The inside of a toy waste bin needs a clean floor, and a cover over the lamps behind its face. Datum: centre of the bin's deck, on its top; the face is toward -y.

- The bin's inner wall is 24.0 mm from the centre at the deck, with 5.8 mm corners, and leans out by 0.095 mm per mm of height.
- The face has a window piece with a 1.0 mm flange inside the front wall, up to z = 34.8. It needs backing.
- Lamp board: 32 wide, z = 16.9 to 30.9, screw heads back to y = -19.8.
- A lead pipe stands at (0, -22.2), 9.4 wide, 8 high, its rear at y = -19.2.
- Pilot holes for 1.7 mm screws in the deck at (±20.4, -17.6).
- A wall closes the bin at y = -5.2.
- Carries 20 g of scraps; leave them as much room as possible. 100,000 a year.

Floor and lamp cover can be one piece, since both go in from above and share two screws. The floor is 1.0 mm thick, follows the bin's wall with 0.15 mm of play and is cut out round the lead pipe.

From it rises a hood with 1.1 mm walls, 36.9 mm high and 36.2 wide at its top. Its rear face lies at y = -18.1 at the top, which leaves 0.7 mm to the screw heads. Any further back would cost bin room: only about 13 mm remains to the rear wall.

The hood is open in front and below, so a plain core fills it and the ABS mould needs no slides. Its side edges follow the leaning wall and bear on the window's flange, which backs the face without further screws. Above the flange, the roof reaches forward to the wall.

Two buttresses run from the hood down to the floor and brace it against fingers. Draft thickens them from 0.9 mm at the top to 1.5 mm at the floor. That is more than the floor's own 1.0 mm, so sink marks may show under them, but only on its hidden underside.

The model, in FreeCAD:

```python
"""Liner. The bin's black floor, and a buttressed hood that covers the eye board and backs the visor in its window.
The brief's datum, the top of the deck, lies at z = 32.6 (DECK_TOP) here; x and y are the same."""

import math
import FreeCAD as App
import Part
from FreeCAD import Vector

DRAFT = 0.7  # of hidden walls, ribs and bosses
THIN = 1.0  # inner mouldings
CLEAR = 1.9
WALL = 1.2
RIM_Z = 79.5
RIM_R = 11.5
TAPER = 0.095
CORE = 18.2  # half the distance between the centres of the corners
DECK_Z = 31.5  # underside of the deck, which closes the bin like a cup over the electronics
DECK_TOP = DECK_Z + 1.1
LINER_SCREW = (20.4, -17.6)
EYE_Z = 58
HOOD_X, HOOD_Y, HOOD_Z, HOOD_WALL = 18.1, -18.1, 69.5, 1.1
LID_HALF = 31.8
RIB_W = 0.9
TOWER_Y = -4.6
SLOPE = math.tan(math.radians(DRAFT))


def rect(u0, u1, v0, v1, z, r=0):
    """A closed wire at height z, with corners of radius r."""
    if not r:
        return Part.makePolygon([Vector(u0, v0, z), Vector(u1, v0, z), Vector(u1, v1, z), Vector(u0, v1, z), Vector(u0, v0, z)])
    k = r * (1 - math.sqrt(0.5))
    curves = [
        Part.LineSegment(Vector(u0 + r, v0, z), Vector(u1 - r, v0, z)),
        Part.Arc(Vector(u1 - r, v0, z), Vector(u1 - k, v0 + k, z), Vector(u1, v0 + r, z)),
        Part.LineSegment(Vector(u1, v0 + r, z), Vector(u1, v1 - r, z)),
        Part.Arc(Vector(u1, v1 - r, z), Vector(u1 - k, v1 - k, z), Vector(u1 - r, v1, z)),
        Part.LineSegment(Vector(u1 - r, v1, z), Vector(u0 + r, v1, z)),
        Part.Arc(Vector(u0 + r, v1, z), Vector(u0 + k, v1 - k, z), Vector(u0, v1 - r, z)),
        Part.LineSegment(Vector(u0, v1 - r, z), Vector(u0, v0 + r, z)),
        Part.Arc(Vector(u0, v0 + r, z), Vector(u0 + k, v0 + k, z), Vector(u0 + r, v0, z)),
    ]
    return Part.Wire([c.toShape() for c in curves])


def rib(xs, ys, tip, root, r=0):
    """A drafted rib or pocket; its sizes hold at the tip."""
    grow, (x0, x1), (y0, y1) = abs(tip - root) * SLOPE, sorted(xs), sorted(ys)
    foot = rect(x0 - grow, x1 + grow, y0 - grow, y1 + grow, root, r and r + grow)
    return Part.makeLoft([foot, rect(x0, x1, y0, y1, tip, r)], True, True)


def across(corners, x0, x1):
    """A sketch in (y, z), drawn out along x."""
    points = [Vector(x0, y, z) for y, z in corners]
    return Part.Face(Part.makePolygon(points + points[:1])).extrude(Vector(x1 - x0, 0, 0))


def wall_r(z):
    return RIM_R - TAPER * (RIM_Z - z)


def front_y(z, inset=0.0):
    return inset - CORE - wall_r(z)


floor, rear = DECK_TOP + THIN, TOWER_Y - 0.8
seat, eave, gap = WALL + THIN, HOOD_Z - HOOD_WALL, WALL + 0.15
toe, bend = front_y(DECK_TOP, gap), DECK_TOP + (seat - gap) / TAPER

plate = Part.makeBox(-2 * toe, rear - toe, THIN, Vector(toe, toe, DECK_TOP))
corners = [e for e in plate.Edges if e.BoundBox.ZLength > THIN / 2 and abs(e.CenterOfMass.y - toe) < 0.01]
plate = plate.makeFillet(wall_r(DECK_TOP) - gap, corners)

slant = across([(HOOD_Y - 2, DECK_TOP), (rear, DECK_TOP), (rear, floor), (HOOD_Y - 0.5, EYE_Z), (HOOD_Y - 2, EYE_Z)], -LID_HALF, LID_HALF)
buttresses = []
for side in (1, -1):
    buttress = rib((side * (HOOD_X - 1), side * (HOOD_X - 1 + RIB_W)), (HOOD_Y - 1.5, rear - 0.5), EYE_Z, DECK_TOP)
    buttresses.append(buttress.common(slant))

hood = rib((-HOOD_X, HOOD_X), (-LID_HALF, HOOD_Y), HOOD_Z, DECK_TOP, 1.6)
liner = plate.multiFuse(buttresses + [hood]).removeSplitter()
liner = liner.cut(rib((HOOD_WALL - HOOD_X, HOOD_X - HOOD_WALL), (-LID_HALF - 2, HOOD_Y - HOOD_WALL), HOOD_Z - HOOD_WALL, DECK_TOP, 0.6))
liner = liner.cut(across([(-40, DECK_TOP), (toe, DECK_TOP), (toe, bend), (front_y(eave, seat), eave), (front_y(eave, gap), eave),
                          (front_y(eave, gap), HOOD_Z), (-40, HOOD_Z)], -LID_HALF, LID_HALF))
x, y = LINER_SCREW
for side in (1, -1):
    liner = liner.cut(Part.makeCylinder(CLEAR / 2, THIN, Vector(side * x, y, DECK_TOP)))

result = liner.removeSplitter()
Part.show(result)
```
